We need the large gear of a hand drill, 8,000 a year. A crank turns it, and it drives two pinions on opposite sides, at right angles and four times as fast.

Distances are along its axis, from the pinions' centreline. Pinions: 14 teeth, module 1.4, pressure angle 30 degrees, teeth from 33 to 39 mm off the wheel's axis. The wheel turns on an 11.97 mm journal, between a flange at 21 mm and a washer at 35.12 mm. The crank is a 3 mm strip whose face lies at 25 mm; it has an 18.15 mm eye round the wheel's axis and a 4.3 mm hole at 28 mm radius for an M4 x 12 screw.

The frame reaches down to 19 mm within 8.3 mm of the axis, to 17.5 mm out to 13 mm radius, to 15.5 mm out to 23 mm, and its rails to 6.2 mm out to 32.5 mm, then sloping to 7.8 mm at 40.8 mm radius. From there outward its walls reach down to 9.5 mm, round the wheel's rim.

The crank takes 60 N at 70 mm radius. Expect dust, and oil now and then.

Four to one with 14 teeth means 56 teeth, and an outside diameter of 80 mm. The teeth are 7.5 mm wide; at their mean radius of 36.25 mm they carry 4200/36.25 = 116 N.

The wheel is sand-cast iron, turned, with milled teeth, and painted. The gaps are straight vees of 60 degrees with a 0.5 mm root radius. The web is dished, so that it passes under the frame while the teeth come up to the pinions. It is about 4 mm thick near the hub, which sand casting can fill.

The hub is 14 mm long, which leaves 0.12 mm of end play, and an oil hole feeds its bore. Its 18 mm outside fits the crank's eye. The crank lies on a 24 mm shoulder and on a 10 mm boss in the same plane. The screw there takes 60 x 70/28 = 150 N, and boss and web together give it a threaded hole about 10 mm deep.

The part in CadQuery (millimetres):

```python
"""Wheel. z = 0 is the pinions' centreline; the brief's distances run from it toward -z."""

from math import atan, cos, hypot, pi, radians, sin, tan
import cadquery as cq

MODULE, WHEEL_TEETH, PINION_TEETH = 1.4, 56, 14
FLANK = 30
BACKLASH = 0.1
WHEEL_ADDENDUM = MODULE
WHEEL_PITCH_R, PINION_PITCH_R = MODULE * WHEEL_TEETH / 2, MODULE * PINION_TEETH / 2
CONE, CONE_LENGTH = atan(PINION_TEETH / WHEEL_TEETH), hypot(WHEEL_PITCH_R, PINION_PITCH_R)
WHEEL_D, TEETH_INNER_D, ROOT_R = 80, 65, 0.5
TIP_SLOPE = tan(CONE - atan(WHEEL_ADDENDUM / CONE_LENGTH))
GAP_SLOPE = CONE + atan((pi * MODULE / 4 + BACKLASH / 2) / tan(radians(FLANK)) / CONE_LENGTH)  # where a gap's flanks would meet
OIL_D = 2
AXLE_BOSS_Z = -19
CRANK_SCREW = 4
SCREW_L = 12
SHIM_T = 0.5
BUSH_D = 12
BUSH_FLANGE_T = 1.5
HUB_D, HUB_L, HUB_FACE_D, HUB_SEAT_D, HUB_CHAMFER = 18, 14, 20, 24, 0.5
BUSH_TOP = AXLE_BOSS_Z - SHIM_T
HUB_TOP = BUSH_TOP - BUSH_FLANGE_T
HUB_END = HUB_TOP - HUB_L
WHEEL_OIL_Z = HUB_END + 3.5
CRANK_Z = -25
CRANK_SCREW_R = 28
CRANK_BOSS_D = 10
CRANK_BOSS_H = 7.5
BOSS_BLEND = 1.5
wheel_face = [(HUB_FACE_D, HUB_TOP), (TEETH_INNER_D - 3, -14, 2), (TEETH_INNER_D, -TEETH_INNER_D / 2 * TIP_SLOPE), (WHEEL_D, -WHEEL_D / 2 * TIP_SLOPE)]
wheel_back = [(WHEEL_D - 3.5, -14), (WHEEL_D - 8, -14.5), (WHEEL_D - 8, -17.5), (HUB_SEAT_D + 0.2, CRANK_Z + 0.5), (HUB_SEAT_D, CRANK_Z), (HUB_D, CRANK_Z), (HUB_D, HUB_END + 0.5), (HUB_D - 1, HUB_END)]
wheel_bore = [(BUSH_D, HUB_END), (BUSH_D, HUB_TOP - HUB_CHAMFER), (BUSH_D + 2 * HUB_CHAMFER, HUB_TOP)]


def section(points):
    """The half section of a round piece."""
    half = cq.Sketch().polygon([(p[0] / 2, p[1]) for p in points + points[:1]])
    for d, z, radius in (p for p in points if len(p) == 3):
        half = half.vertices(cq.selectors.NearestToPointSelector((d / 2, z, 0))).fillet(radius).reset()
    return half


GAP = cq.Plane(origin=(0, 0, 0), xDir=(0, 1, 0), normal=(cos(GAP_SLOPE), 0, -sin(GAP_SLOPE)))  # across a tooth gap, at the apex

vee = (
    cq.Sketch()
    .polygon([(0, 0), (5 * tan(radians(FLANK)), 5), (-5 * tan(radians(FLANK)), 5), (0, 0)])
    .vertices("<Y")
    .fillet(ROOT_R)
    .reset()
)
gap = (
    cq.Workplane(GAP)
    .placeSketch(vee)
    .extrude(WHEEL_D / 2 + 5)
    .intersect(cq.Workplane("YZ", origin=(TEETH_INNER_D / 2 - 2.5, 0, 0)).rect(20, 60).extrude(30))
)
gaps = (
    cq.Workplane("XY")
    .polarArray(0, 180 / WHEEL_TEETH, 360, WHEEL_TEETH)
    .eachpoint(lambda loc: gap.val().moved(loc))
)

wheel = (
    cq.Workplane("XZ")
    .placeSketch(section(wheel_face + wheel_back + wheel_bore))
    .revolve(360, (0, 0, 0), (0, 1, 0))
    .cut(cq.Workplane("ZY", origin=(0, 0, WHEEL_OIL_Z)).circle(OIL_D / 2).extrude(HUB_D))
)

crank_boss = cq.Solid.makeCone(
    CRANK_BOSS_D / 2, CRANK_BOSS_D / 2 + 0.3, CRANK_BOSS_H, cq.Vector(CRANK_SCREW_R, 0, CRANK_Z)
)
wheel = (
    wheel.union(cq.Workplane(obj=crank_boss))
    # the edge where the boss meets the back of the wheel
    .edges(
        cq.selectors.BoxSelector(
            (CRANK_SCREW_R - 7, -7, CRANK_Z + 1.5),
            (CRANK_SCREW_R + 7, 7, CRANK_Z + 8.5),
            boundingbox=True,
        )
    )
    .fillet(BOSS_BLEND)
    .cut(cq.Workplane("XY", origin=(CRANK_SCREW_R, 0, CRANK_Z)).circle(CRANK_SCREW / 2).extrude(SCREW_L))
    .cut(gaps)
)

result = wheel
```
